A screen's head pans about this upright pin, held in a fork at the end of a monitor arm. Heights are from the seat at the inner end of a recess, 12.5 mm wide and 3 mm deep, in the underside of the fork's lower cheek. That cheek has an 8 mm bore up to 4.5 mm. The turning link follows with 8 mm bushes up to 19 mm, then a 1 mm shim and two disc springs, 8.2 x 16 mm, which must be held at 2.1 mm together to give the 790 N that sets the drag. The upper cheek, bored 16.5 mm, ends at 27 mm. The pin must not stand out above or below, carries up to 7 N m from the screen, and its top is seen. Yearly number: 60,000.

The drag depends on the springs' height, which the pin fixes over the 20 mm of parts below them: from the underside of the head to the lower end it measures 20 + 2.1 = 22.1 mm. An M5 flanged screw is tightened home on that end and bears in the recess, and if those parts measure 20 mm, the springs are then at their height without any setting. But they are pressed together by only 2.5 - 2.1 = 0.4 mm, so 0.1 mm of error in these parts or in the pin shifts the 790 N by nearly 200 N, a quarter. The shim's thickness must therefore be picked to suit the measured parts of each batch.

Both cheeks should carry the screen's moment. Below, the 7.95 mm shank fits the 8 mm bore. Above, the head itself is the journal: 16.35 mm across in the 16.5 mm bore and 4.5 mm high, it ends 0.4 mm below the cheek's top. It has a 4 mm hexagon socket to hold it while the screw is turned.

The shank is drilled for the M5 thread, which is 9 mm deep. Even if the whole 7 N m bent that hollow part, it would see 7000 / 42 = 170 MPa, so plain C10C will do. The pin is cold headed, drilled and tapped, and blackened because its head shows.

CAD program (CadQuery, mm):

```python
"""Pan pin. Both cheeks bear it. Two disc springs under its head press the swivel link on the lower cheek with 790 N.

It is drawn upside down, from the underside of its head. The fork's heights count from 24 mm above the seat in the recess.
"""

import math
import cadquery as cq

FIT = 0.05
PIN_D = 8
PIN_KEY, PIN_SOCKET, PIN_SCREW, PIN_THREAD = 4, 3, (5, 8), (9, 11)  # a pivot pin's socket, its screw, and the depths of thread and drill
LINK_BUSH = (PIN_D, 10, 5.5, 15, 1)
FORK_Z = -12
FORK_GAP = 15
FORK_H = 30
TONGUE_T = 12.5
PAN_HEAD = (16.35, 4.5)
PAN_SEAT = (12.5, 3)
PAN_SHIM, PAN_SPRING = (8, 14, 1), (8.2, 16, 0.9, 1.25, 1.05)  # DIN 988 and DIN 2093


def tan(angle):
    return math.tan(math.radians(angle))


def turned(corners):
    """A round body from corners (radius, z)."""
    return cq.Workplane("XZ").polyline(corners).close().revolve(360, (0, 0, 0), (0, 1, 0))


def tapped(d, z, thread, depth):
    """A blind tapped hole down from z, with the drill's point."""
    core = {4: 3.3, 5: 4.2, 6: 5}[d] / 2
    return turned([
        (0, z + 1),
        (d / 2, z + 1),
        (d / 2, z - thread),
        (core, z - thread),
        (core, z - depth),
        (0, z - depth - core * tan(31)),
    ])


def hex_socket(key, z, depth):
    return cq.Workplane("XY", origin=(0, 0, z)).polygon(6, key / math.cos(math.radians(30))).extrude(-depth)


def headed(head):
    """A pin's head, which lies below z = 0."""
    return (
        cq.Workplane("XY")
        .circle(head[0] / 2)
        .extrude(-head[1])
        .faces("<Z").edges().fillet(min(head[1] / 2, 1))
        .faces(">Z").edges().fillet(0.3)
    )


def pin_shank(length):
    r = (PIN_D - FIT) / 2
    return turned([(0, 0), (r, 0), (r, length - 0.7), (r - 0.35, length), (0, length)])


PAN_SEAT_Z = FORK_Z - FORK_H / 2 + PAN_SEAT[1]
TONGUE_Z = FORK_Z - FORK_GAP / 2 + LINK_BUSH[4]
PAN_SHIM_Z = TONGUE_Z + TONGUE_T + LINK_BUSH[4]
PAN_SPRING_Z = PAN_SHIM_Z + PAN_SHIM[2] + PAN_SPRING[4]
PAN_PIN_L = PAN_SPRING_Z + PAN_SPRING[4] - PAN_SEAT_Z
head = PAN_HEAD
length = PAN_PIN_L

result = (
    headed(head)
    .union(pin_shank(length))
    .cut(hex_socket(PIN_KEY, PIN_SOCKET - head[1], PIN_SOCKET))
    .cut(tapped(PIN_SCREW[0], length, *PIN_THREAD))
)
```
